A bench-top tile saw stands on a welded rectangular frame of mild steel. This is the long member of that frame; the same piece serves left and right.

- It fills the 806 mm between two end members, each 40 mm high, with its top and bottom level with theirs.
- On the left, a cast steel column 40 mm thick stands on top, over the last 113 mm at the rear. The saw head hangs inward from it and twists the member with about 50 N·m.
- A cross-bearer, 30 mm wide and 25 mm high, meets the inner face 192 mm from the rear end, flush with the top.
- On the right, an M8 weld nut with a 10.5 mm collar sits at mid-length and mid-height of the outer face.
- Wet slurry outside; the finished frame is oven-cured after coating.
- 6,000 a year.

Twist decides the section. A closed 40 x 40 x 2 mm box tube takes 50 N·m at 50,000 / (2 x 38² x 2) = 9 MPa in shear. An open channel bent from the same 2 mm sheet would see about 310 MPa and yield. The 40 mm width also gives the column's foot a full seat, and the 40 mm height matches the end members.

The piece is mild steel, sawn square to 806 mm and welded in, then powder coated with the frame. Its only feature is a 10.5 mm hole through one wall, at mid-length and mid-height. On the right it locates the weld nut. On the left the same hole faces inward and lets the air out of the tube, whose ends are closed by the welds, while the coating cures. One drilled part therefore does for both sides.

CAD program (CadQuery, mm):

```python
"""Side tube. It runs along z from its rear end at z = 0; x points to the right and y up, as it lies in the frame."""

import cadquery as cq

FRAME_X = 433
TUBE = 40
CROSS_W = 30
TUBE_WALL = 2
TUBE_R = 3
SIDE_LENGTH = 2 * (FRAME_X - CROSS_W)
WELD_NUT_HOLE = 10.5

bore = (
    cq.Workplane("XY")
    .rect(TUBE - 2 * TUBE_WALL, TUBE - 2 * TUBE_WALL)
    .extrude(SIDE_LENGTH)
    .edges("|Z")
    .fillet(TUBE_R - TUBE_WALL)
)

# takes the weld nut on the right member, and vents the left one
nut_hole = (
    cq.Workplane("YZ", origin=(TUBE / 2, 0, SIDE_LENGTH / 2))
    .circle(WELD_NUT_HOLE / 2)
    .extrude(-4)
)

result = (
    cq.Workplane("XY")
    .rect(TUBE, TUBE)
    .extrude(SIDE_LENGTH)
    .edges("|Z")
    .fillet(TUBE_R)
    .cut(bore)
    .cut(nut_hole)
)
```
